A hollow reducer in a robot's forearm drive gets its motion from a pinion beside it. The driven gear is wanted. Datum: end face of the reducer's input hub, positive toward the motor, in mm.

- Input hub: Ø34 outside, Ø21 bore, six M3 threads 4.5 deep on Ø27.5.
- A tube of Ø20 passes through the middle on the same axis and turns at a different speed. It must not be touched.
- Pinion: 25 teeth, module 1, 20°, 32.5 from the axis, from 1 to 11.
- A fixed wall at 15.5 limits everything, screw heads included.
- Ratio 1.6 to 1.
- Peak torque 1.6 N m, up to 3,400 rpm, greased, reversing all day.
- 1,500 robots a year, one gear in each.

The ratio and the centre distance give 40 teeth of module 1: (25 + 40) / 2 = 32.5 mm. The tooth force is 1.6 / 0.02 = 80 N, which is small. The steady reversing at speed asks for wear resistance, so the gear is case-hardened 16MnCr5, turned, drilled and hobbed.

Its teeth are 8 mm wide, from 2 to 10, and lie wholly within the pinion's width. A collar of 37.2 mm behind them is just below the 37.5 mm root circle, so the hob can run out over it.

The collar reaches 2 mm over the hub with a ground Ø34 register. That centres the gear, and the screws only clamp. Six M3 screws pass through 10 mm of metal; their heads end at 13, 2.5 mm from the wall. The Ø21 bore continues the hub's and leaves 0.5 mm round the tube.

CAD program (build123d, mm):

```python
"""Roll gear, drawn along the reducer's axis.

The input hub's end face, the datum, lies at z = 148.5, and the motor is toward -z: 10 mm from the datum is z = 138.5.
"""

import math
from collections import namedtuple
from build123d import *

LEAD = 0.5  # lead-in chamfer of the seats
DRILL_POINT = 0.3  # of the diameter, at 118 degrees
CLEAR = {3: 3.4, 4: 4.5, 5: 5.5, 6: 6.6, 8: 9, 10: 11, 12: 13.5}
ROLL_SEAT_X = 180
BACKLASH = 0.08
ROLL_GEAR_TEETH = 40
WAYS = {"+X": (1, 0, 0), "-X": (-1, 0, 0), "+Y": (0, 1, 0), "-Y": (0, -1, 0), "+Z": (0, 0, 1), "-Z": (0, 0, -1)}


def at(x, y, z, way="+Z", turn=0):
    """A place whose z axis points that way."""
    return Location(Plane((x, y, z), (0, 1, 0) if "X" in way else (1, 0, 0), WAYS[way])) * Rot(0, 0, turn)


def polar(r, angle):
    return r * math.cos(math.radians(angle)), r * math.sin(math.radians(angle))


def evenly(count, first=0):
    return [first + 360 * k / count for k in range(count)]


def circle_of(pcd, angles, place=Location()):
    return [place * Pos(*polar(pcd / 2, angle)) for angle in angles]


def level(z):
    return Plane.XY.offset(z)


def spun(corners, place=Location()):
    """A body of revolution from corners (r, z) or (r, z, fillet)."""
    with BuildPart() as body:
        with BuildSketch(Plane.XZ) as section:
            Polygon(*[corner[:2] for corner in corners], align=None)
            for r, z, radius in (corner for corner in corners if len(corner) == 3):
                fillet(section.vertices().sort_by_distance((r, z, 0))[0], radius)
        revolve(axis=Axis.Z)
    return body.part.moved(place)


Holes = namedtuple("Holes", "kind d depth places pitch", defaults=[0])


def drilled(d, depth, places):
    return Holes("drill", d, depth, places)


def drill_below(holes):
    """The drill for a blind thread or pin hole."""
    return (round(holes.d - holes.pitch + 0.01, 1), 3 * holes.pitch) if "tap" in holes.kind else (holes.d - (0.2 if holes.d < 13 else 0.5), 1.5)


def machine(table):
    for holes in table:
        r, deep = holes.d / 2, -holes.depth
        corners = [(0, 0), (r + LEAD, 0), (r, -LEAD)] if holes.kind == "seat" else [(0, 0), (r, 0)]
        corners.append((r, deep))
        if holes.kind in ("tap", "ream"):
            drill, more = drill_below(holes)
            corners += [(drill / 2, deep), (drill / 2, deep - more)]
        tool = spun([*corners, (0, corners[-1][1] - (DRILL_POINT * holes.d if holes.kind == "blind" else 0))])
        with Locations(*holes.places):
            add(tool, mode=Mode.SUBTRACT)


Turned = namedtuple("Turned", "start outside inside edge", defaults=[(), 0.3])


def contour(piece, inside=False):
    """Corners (r, z) along the outside or the bore, with every sharp edge chamfered but those of a groove."""
    steps = (piece.inside or [(0, piece.outside[-1][1])]) if inside else piece.outside
    corners, start, metal = [], piece.start, 1 if inside else -1
    for k, (d, end, *cone) in enumerate(steps):
        for z, way, other in ((start, 1, k - 1), (end, -1, k + 1)):
            step = (steps[other][0] - d) * metal / 2 if 0 <= other < len(steps) else d
            groove = 0 <= other - way < len(steps) and (steps[other][0] - steps[other - way][0]) * metal > 0
            edge = piece.edge if d and step > 1.5 * piece.edge and end - start > 2 * piece.edge and not groove else 0
            rise, run = cone if cone and way > 0 else (edge, edge)
            corners += [(d / 2 + metal * rise, z), (d / 2, z + way * run)][::way] if edge else [(d / 2, z)]
        start = end
    return corners


def turned(piece):
    return spun(contour(piece) + contour(piece, inside=True)[::-1])


def involute_angle(module, teeth, r, backlash):
    """Half the angle that a 20 degree tooth spans at radius r."""
    pressure = math.radians(20)
    here = math.acos(min(module * teeth / 2 * math.cos(pressure) / r, 1))
    return math.degrees((math.pi / 2 - backlash / module) / teeth + math.tan(pressure) - pressure - math.tan(here) + here)


def spur_face(module, teeth):
    """A spur gear's outline, with a tooth on +x."""
    pitch_r = module * teeth / 2
    root, tip = pitch_r - 1.25 * module, pitch_r + module
    foot = max(root, pitch_r * math.cos(math.radians(20)))
    radii = [foot + (tip - foot) * share for share in (0, 0.15, 0.4, 0.7, 1)]
    half = [involute_angle(module, teeth, r, BACKLASH) for r in radii]
    edges = []
    for middle in evenly(teeth):
        rise, fall = ([Vector(polar(r, middle + hand * a)) for r, a in zip(radii, half)] for hand in (-1, 1))
        roots = [polar(root, middle + a) for a in (-half[0], half[0], 180 / teeth, 360 / teeth - half[0])]
        edges += [Edge.make_spline(rise), Edge.make_three_point_arc(rise[-1], polar(tip, middle), fall[-1]), Edge.make_spline(fall), Edge.make_three_point_arc(*roots[1:])]
        if foot > root:
            edges += [Edge.make_line(roots[0], rise[0]), Edge.make_line(fall[0], roots[1])]
    return Face(Wire(edges))


def hob(module, teeth, z0, z1):
    gaps = Face(Wire.make_circle(module * (teeth / 2 + 2)), [spur_face(module, teeth).outer_wire()])
    extrude(level(z0) * gaps, amount=z1 - z0, dir=(0, 0, 1), mode=Mode.SUBTRACT)


ROLL_INPUT_X = ROLL_SEAT_X - 31.5
ROLL_GEAR = Turned(138.5, [(ROLL_GEAR_TEETH + 2, 146.5), (37.2, ROLL_INPUT_X + 2)], [(21, ROLL_INPUT_X), (34, ROLL_INPUT_X + 2)])
ROLL_GEAR_SCREWS = circle_of(27.5, evenly(6), at(0, 0, ROLL_GEAR.start, "-Z"))
ROLL_GEAR_HOLES = [drilled(CLEAR[3], ROLL_INPUT_X - ROLL_GEAR.start, ROLL_GEAR_SCREWS)]

with BuildPart() as gear:
    add(turned(ROLL_GEAR))
    hob(1, ROLL_GEAR_TEETH, ROLL_GEAR.start, ROLL_GEAR.outside[0][1])
    machine(ROLL_GEAR_HOLES)

result = gear.part
```
